- Job: the fixed core round which 6.5 mm soft steel wire is bent into a D-ring, 90 x 120 mm outside, give or take 3.
- Datum: centre of the round nose, on the sole; y toward the nose.
- Wrapping tool: comes from +y with up to 18.7 kN. Its notch is cut 6.9 mm outside whatever outline this part gets, and is 20 mm high.
- Folding tools: pass 6.7 mm from a flat face at y = -74.
- Plate below: M8 screws come up at (0, 14) and (±21, -54), reaching 9 mm in. A 12 mm dowel at (0, -8) and a diamond pin at (0, -54) stand 12 mm proud.
- The wire springs back when released, and the ring is then lifted straight up.
- Scale on the wire; 12 a year.

Springback shapes the outline. The R34 nose bends the wire through a full 180°. The crown is lowered by 2 mm and flattened to R55: the wire arches over it, the notch presses it back, and it then springs the legs inward. The R800 flanks are 0.9 mm hollow and bend the legs out again to their slant. The part is 74 mm wide and 106 long, so with wire on both sides the closed ring measures about 87 x 119 before it opens.

Scale and pressure call for a hard surface, so it is O1, milled and tapped soft, hardened round the outline to 58 HRC and ground. The outline is wire-cut afterwards, which removes hardening distortion.

The round dowel takes the whole thrust, 18,700 / 113 = 165 MPa in shear. At 20 mm high, 3 mm of steel remain above the drill points of the dowel holes, and the top stays unbroken.

CAD program (CadQuery, mm):

```python
"""Mandrel."""

import math
import cadquery as cq

PITCH = {6: 1, 8: 1.25, 10: 1.5, 12: 1.75}
TAP_DRILL = {6: 5, 8: 6.8, 10: 8.5, 12: 10.2}
COUNTERBORE = {8: (15, 9), 10: (18, 11), 12: (20, 13)}  # diameter, depth
SCREW_L = {8: 20, 10: 25, 12: 40}
DOWEL_SLIP = 0.04  # in the upper piece, which so goes on and comes off by hand
DOWEL_IN = 12  # in a blind hole
REAM_STOCK = 0.2
DOWEL_REAMED, DOWEL_DRILLED = 0.5, 1.5  # past the end of the dowel
DRILL_POINT = 118
MANDREL_R = 34
MANDREL_L = 74  # from the centre of the nose to the flat face
MANDREL_H = 20
MANDREL_CORNER_R = 3.5
WRAP_ANGLE = 180  # the round nose overbends the bow, against springback
CROWN_DROP = 2  # the wire arches over the lowered crown; the notch presses it back, and it then springs the legs inward
CROWN_R, CROWN_BLEND_R = 55, 10
FLANK_R = 800  # the flanks are 0.9 hollow and bend the legs back to their slant
MANDREL_SCREW = 8
MANDREL_SCREWS = [(0, 14), (-21, -54), (21, -54)]  # from below
MANDREL_DOWEL = 12
MANDREL_DOWELS = [(0, -8), (0, -54)]  # a round pin takes the thrust, a diamond pin gives the direction
PLATE_T = 20
CROWN_Y = MANDREL_R - CROWN_DROP  # from the centre of the nose
CROWN_CENTRE = CROWN_R - CROWN_Y


def grip(thickness, d):
    """What is left of a plate under a sunk screw head."""
    return thickness - COUNTERBORE[d][1]


def blind_hole(drill, drill_depth, d, depth):
    """A drilled hole with its point, along +z, tapped or reamed to d for the given depth."""
    point = drill / 2 / math.tan(math.radians(DRILL_POINT / 2))
    return (
        cq.Workplane("XZ")
        .polyline(
            [
                (0, 0),
                (d / 2, 0),
                (d / 2, depth),
                (drill / 2, depth),
                (drill / 2, drill_depth),
                (0, drill_depth + point),
            ]
        )
        .close()
        .revolve(360, (0, 0, 0), (0, 1, 0))
    )


def tapped_hole(d, depth):
    return blind_hole(TAP_DRILL[d], depth + 2 * PITCH[d], d, depth)


def thread_depth(thickness, d):
    """Of the blind thread for a screw that is sunk in a plate."""
    return SCREW_L[d] - grip(thickness, d) + 2 * PITCH[d]


def dowel_hole(d):
    return blind_hole(d - REAM_STOCK, DOWEL_IN + DOWEL_DRILLED, d + DOWEL_SLIP, DOWEL_IN + DOWEL_REAMED)


def on_nose(radius, angle):
    a = math.radians(angle)
    return -radius * math.sin(a), radius * math.cos(a)


def mandrel_outline(wrap=WRAP_ANGLE):
    """The mandrel's crown, round nose and flanks."""
    start_x, start_y = on_nose(MANDREL_R, -wrap / 2)
    centre_x, centre_y = on_nose(MANDREL_R + FLANK_R, -wrap / 2)
    knee_x, knee_y = on_nose(
        MANDREL_R,
        -math.degrees(math.acos((CROWN_R**2 - MANDREL_R**2 - CROWN_CENTRE**2) / (2 * CROWN_CENTRE * MANDREL_R))),
    )
    half = centre_x - math.sqrt(FLANK_R**2 - (centre_y + MANDREL_L) ** 2)
    shape = (
        cq.Workplane("XY")
        .moveTo(-knee_x, knee_y)
        .radiusArc((knee_x, knee_y), CROWN_R)
        .radiusArc((start_x, start_y), MANDREL_R)
        .radiusArc((half, -MANDREL_L), -FLANK_R)
        .lineTo(-half, -MANDREL_L)
        .radiusArc((-start_x, start_y), -FLANK_R)
        .radiusArc((-knee_x, knee_y), MANDREL_R)
        .close()
    )
    return (
        cq.Sketch()
        .face(shape.val())
        .vertices(">Y")
        .fillet(CROWN_BLEND_R)
        .reset()
        .vertices("<Y")
        .fillet(MANDREL_CORNER_R)
        .reset()
    )


mandrel = cq.Workplane("XY").placeSketch(mandrel_outline()).extrude(MANDREL_H)

screw_hole = tapped_hole(MANDREL_SCREW, thread_depth(PLATE_T, MANDREL_SCREW)).val()
for x, y in MANDREL_SCREWS:
    mandrel = mandrel.cut(cq.Workplane(obj=screw_hole.translate(cq.Vector(x, y, 0))))

pin_hole = dowel_hole(MANDREL_DOWEL).val()
for x, y in MANDREL_DOWELS:
    mandrel = mandrel.cut(cq.Workplane(obj=pin_hole.translate(cq.Vector(x, y, 0))))

result = mandrel
```
